- Protects cables where they leave a hollow operator's post and pass down through a robot's deck.
- The window is 56 x 26 mm with 9 mm corners. It goes through two 4 mm steel plates, 8 mm in all, and carries on upward through the post's foot, an aluminium block 40 mm high.
- Through it pass one braided loom and three leads of 3.5 mm. Under the deck they turn level and run to the rear.
- Four bolt heads, 10 mm across, lie under the deck, 52 mm to the sides of the window's middle and 9 mm fore and aft of it.
- The deck's front skirt is welded to its underside, with its inner face 15.8 mm ahead of the window's middle.
- The robot shakes over floor joints all day; the cables must not chafe on cut steel.
- Fitted from below; 200 a year.

Cut steel edges would wear through cable jackets, so the window gets a sleeve and not just an edge strip. Nylon is tough and slides well. At 200 a year it is printed, because an odd oval like this would otherwise need its own mould. Printed nylon comes out grainy, so the sleeve is vapour-smoothed before it is fitted.

The sleeve is 55.4 x 25.4 mm, 0.3 mm clear of the steel all round, and 8 mm tall, so it covers both plates. Its wall is 1.7 mm, which leaves the cables a passage of 52 x 22 mm.

A lip 1.5 mm thick and 60 x 30 mm overlaps the deck's underside by 2 mm. It stops the sleeve at the right height, gives the glue a face, and stays well inside the bolt heads. Its front edge is only 0.8 mm from the skirt, so the skirt's weld must leave the inside corner free for 70 mm there, or the lip will not lie flat.

The cables bend at the lower inner edge, so that edge is rounded to 1.4 mm.

The upper inner edge stands 2 mm inside the foot's window, where the shaking cables would rub on a square edge, so it is rounded to 1 mm. That leaves 0.7 mm of the wall's top flat.

The sleeve ends at the foot's underside and leaves the foot bare. The same cables rub on the upper edge of the foot's window, so the foot's designer is asked to round that edge to 2 mm.

The model, in build123d:

```python
"""Mast grommet."""

from build123d import *

CUT = Mode.SUBTRACT
FRAME_T = 4
FLANGE_T = 4
FOOT_WINDOW = (56, 26)


def pad(sketch, start, end, plane=Plane.XY, mode=Mode.ADD):
    """Extrudes a sketch between two heights above a plane."""
    extrude(plane.offset(start) * sketch, end - start, dir=plane.z_dir, mode=mode)


def rounded(w, h, r, x=0, y=0):
    with BuildSketch() as sketch:
        with Locations((x, y)):
            if 2 * r < min(w, h):
                RectangleRounded(w, h, r)
            else:
                SlotOverall(max(w, h), min(w, h), rotation=0 if w > h else 90)
    return sketch.sketch


w, h = FOOT_WINDOW
with BuildPart() as piece:
    pad(rounded(w + 4, h + 4, 11), -1.5, 0)
    pad(rounded(w - 0.6, h - 0.6, 8.7), 0, FRAME_T + FLANGE_T)
    pad(rounded(w - 4, h - 4, 7), -1.5, FRAME_T + FLANGE_T, mode=CUT)
    fillet(piece.faces().sort_by(Axis.Z)[0].inner_wires()[0].edges(), 1.4)
    fillet(piece.faces().sort_by(Axis.Z)[-1].inner_wires()[0].edges(), 1)  # stands inside the foot's window

result = piece.part
```
